Control gear for an assembly machine is wired on the bench, then lowered into the cabinet on one carrier. Design that carrier. Positions are from the middle of its rear face's foot.

- It stands on a 2 mm sheet floor, with holes for M5 at 320 mm left, 60 mm right and 320 mm right, all 36 mm forward.
- Two hangers end 660 mm above the floor, 280 mm to each side and 15 mm forward, with M6 threads facing down.
- It carries two mounting rails 640 mm long, at heights of 130 and 340 mm, and three servo drives, centred 200, 130 and 60 mm left, with ears for M5 at 447 and 613 mm. All gear faces forward and weighs about 8 kg.
- It needs a place for an M5 earth lug, with bare metal contact.
- Free width: 370 mm to each side.
- Dry cabinet; 10 a year.

The carrier needs a flat face, a foot and a head, which one folded sheet gives. I choose 2 mm galvanised steel, laser-cut and bent: the zinc protects it without paint, so the earth lug touches metal.

The face is 700 x 660 mm. That takes the 640 mm rails between the side flanges and reaches exactly from floor to hangers. All four flanges point forward. The bottom one is 50 mm deep, because its screws sit 36 mm forward; the top one is 25 mm, enough for the hangers' screws at 15 mm. The side flanges, also 25 mm, stiffen the free edges.

With head and foot both held, the 8 kg of gear cannot rock the plate. Rails and drives are fixed with M5 screws and nuts through plain holes, since 2 mm is too thin for a useful thread. Each bend has a 2 mm inside radius.

Without holes the sheet could neither be fixed to floor and hangers nor carry its gear, so it has 16. Fourteen are 5.5 mm wide, for M5: three in the foot over the floor's holes, four for the rails, 310 mm to each side at 130 and 340 mm, six at the drives' ears, and one for the earth lug, 200 mm right at 210 mm. The head has two of 6.6 mm under the hangers' M6 threads.

The part in CadQuery (millimetres):

```python
"""Backplate. The origin is the middle of its rear face, 330 above the foot; x points right, y up and z forward."""

import math
import cadquery as cq

SHEET = 2
WIDE, HIGH = 700, 660
FLANGES = (25, 25, 50, 25)  # flanges: their heights at -x, +x, -y, +y
CLEARANCE_HOLE = {5: 5.5, 6: 6.6}
EAST = (1, 0, 0)
WEST = (-1, 0, 0)
BACK = (0, 1, 0)
FRONT = (0, -1, 0)
UP = (0, 0, 1)


def pan(wide, high, t, flanges):
    """Sheet whose floor lies on z = 0, with square flanges up; the inside radius is one thickness."""
    ends = (-wide / 2, wide / 2, -high / 2, high / 2)
    x0, x1, y0, y1 = (end - math.copysign(2 * t, end) * bool(height) for end, height in zip(ends, flanges))
    starts = (((x0, y0, 0), WEST, y1 - y0), ((x1, y1, 0), EAST, y1 - y0), ((x1, y0, 0), FRONT, x1 - x0), ((x0, y1, 0), BACK, x1 - x0))
    part = cq.Workplane("XY", origin=(x0, y0, 0)).box(x1 - x0, y1 - y0, t, centered=False)
    for height, (at, out, long) in zip(flanges, starts):
        if height:
            side = cq.Plane(origin=at, xDir=out, normal=cq.Vector(out).cross(cq.Vector(UP)))
            flange = (
                cq.Workplane(side)
                .moveTo(-1, 0)
                .lineTo(0, 0)
                .tangentArcPoint((2 * t, 2 * t), relative=False)
                .lineTo(2 * t, height)
                .lineTo(t, height)
                .lineTo(t, 2 * t)
                .tangentArcPoint((0, t), relative=False)
                .lineTo(-1, t)
                .close()
                .extrude(long)
            )
            part = part.union(flange)
    return part


# In the face: the ends of both rails, the ears of three drives, and the earth lug
FACE_HOLES = [(x, y) for y in (-200, 10) for x in (-310, 310)] + [(x, y) for x in (-200, -130, -60) for y in (117, 283)] + [(200, -120)]
INSIDE = HIGH / 2 - SHEET  # height of the head's inner face, and depth of the foot's

face_holes = cq.Workplane("XY").pushPoints(FACE_HOLES).circle(CLEARANCE_HOLE[5] / 2).extrude(SHEET)
foot_holes = (  # down through the foot
    cq.Workplane("XZ", origin=(0, -INSIDE, 0))
    .pushPoints([(x, 36) for x in (-320, 60, 320)])
    .circle(CLEARANCE_HOLE[5] / 2)
    .extrude(SHEET)
)
head_holes = (  # up through the head
    cq.Workplane("XZ", origin=(0, INSIDE, 0))
    .pushPoints([(x, 15) for x in (-280, 280)])
    .circle(CLEARANCE_HOLE[6] / 2)
    .extrude(-SHEET)
)

result = pan(WIDE, HIGH, SHEET, FLANGES).cut(face_holes).cut(foot_holes).cut(head_holes)
```
